- Carries the mirror in a cladding head that passes the laser and sends the melt's light sideways to a camera.
- Mirror: 50 x 40 mm, 3 mm thick, set at 45° to the beam.
- It goes in from the front of a block, through a 52 mm bore square to the beam. Datum: the block's front face, on the bore's axis. The beam's axis crosses 34 mm in.
- The beam has a clear way 34 mm across, and nothing but the mirror may stand in it.
- The bore's axis lies 2 mm above the camera's line of sight. Seen from the front, the camera stands on the right; the melt is below.
- Four M3 threads surround the bore on a 58 mm circle, at 60°, 120°, 240° and 300° from level. The block's top edge is 33 mm above the axis.
- The mirror must come out for cleaning and return at the same angle.
- 200 a year.

A frame round the mirror would reach into the beam's way, so I hold the glass by one edge only. The holder is a plug, turned from 6061 and anodised. Its end stops 16.5 mm inside the face, 17.5 mm from the beam's axis, and so just outside the 17 mm radius that must stay clear.

A slot at 45° across that end takes the mirror's long edge 5 mm deep. It is 3.2 mm wide, which leaves 0.1 mm for glue on either side, and it runs out at both rims so that a cutter can pass straight through. The glass then spans the beam's way with 35 mm of free length.

The slot lies on the plug's centre, so the mirror's lower face falls 1.5 × √2 = 2.1 mm under the bore's axis, close to the camera's line.

The plug is 0.04 mm under the bore and slides out with its mirror. A flange, 65 mm across and 4 mm thick, sets the depth. Its four 3.4 mm screw holes bring the angle back to about 0.4°; the rest is set on the camera's picture before the screws are tightened.

Slot and screw holes repeat after half a turn, so the plug also fits upside down, which would swap the mirror's faces and reverse any lean of the glass in its glue. A mark therefore shows the flange's top: a 2 mm drill point, 0.5 mm deep at full width, in the front face 29 mm above the axis. The mirror is glued in with the face that serves the camera turned away from the mark, and the plug goes back with the mark on top.

CAD program (OpenSCAD, mm):

```openscad
// Splitter holder. The mirror is glued in its slot, outside the beam's way. The part is drawn with y up and z pointing out of the block's front.

$fn = 180;
eps = 0.01;

SLIP = 0.04;
BLOCK_HALF = 34;
SPLITTER_ANGLE = 45;
// the mirror; its holder's bore, distance from the beam, and slot
SPLITTER = [50, 3, 40];
SPLITTER_BORE = 52;
SPLITTER_FACE = 17.5;
SPLITTER_GRIP = 5;
CLEAR = 3.4;  // M3

SPLITTER_SCREWS = [60, 120, 240, 300];
screw_r = SPLITTER_BORE / 2 + 3;

end = SPLITTER_FACE - BLOCK_HALF;
body_r = (SPLITTER_BORE - SLIP) / 2;
flange_r = 65 / 2;
flange = 4;
chamfer = 0.5;

module turned() {
    rotate_extrude()
        polygon([
            [0, end],
            [body_r - chamfer, end],
            [body_r, end + chamfer],
            [body_r, 0],
            [flange_r - chamfer, 0],
            [flange_r, chamfer],
            [flange_r, flange - chamfer],
            [flange_r - chamfer, flange],
            [0, flange]
        ]);
}

module splitter_slot() {
    translate([0, 0, end - eps])
        linear_extrude(SPLITTER_GRIP + eps)
            rotate(SPLITTER_ANGLE)
                hull()
                    for (s = [1, -1])
                        translate([s * (SPLITTER_BORE / 2 + 1), 0])
                            circle(SPLITTER[1] / 2 + 0.1);
}

// A hole down from z = 0, with the bottom that a drill leaves.
module drilled(d, depth, tip = 140) {
    rotate_extrude()
        polygon([
            [0, -depth - d / 2 * tan(90 - tip / 2)],
            [d / 2, -depth],
            [d / 2, eps],
            [0, eps]
        ]);
}

difference() {
    turned();
    splitter_slot();
    for (a = SPLITTER_SCREWS)
        translate([screw_r * cos(a), screw_r * sin(a), flange])
            drilled(CLEAR, flange + 1);
    // marks the top, as slot and screw holes repeat after half a turn
    translate([0, screw_r, flange])
        drilled(2, 0.5, tip = 118);
}
```
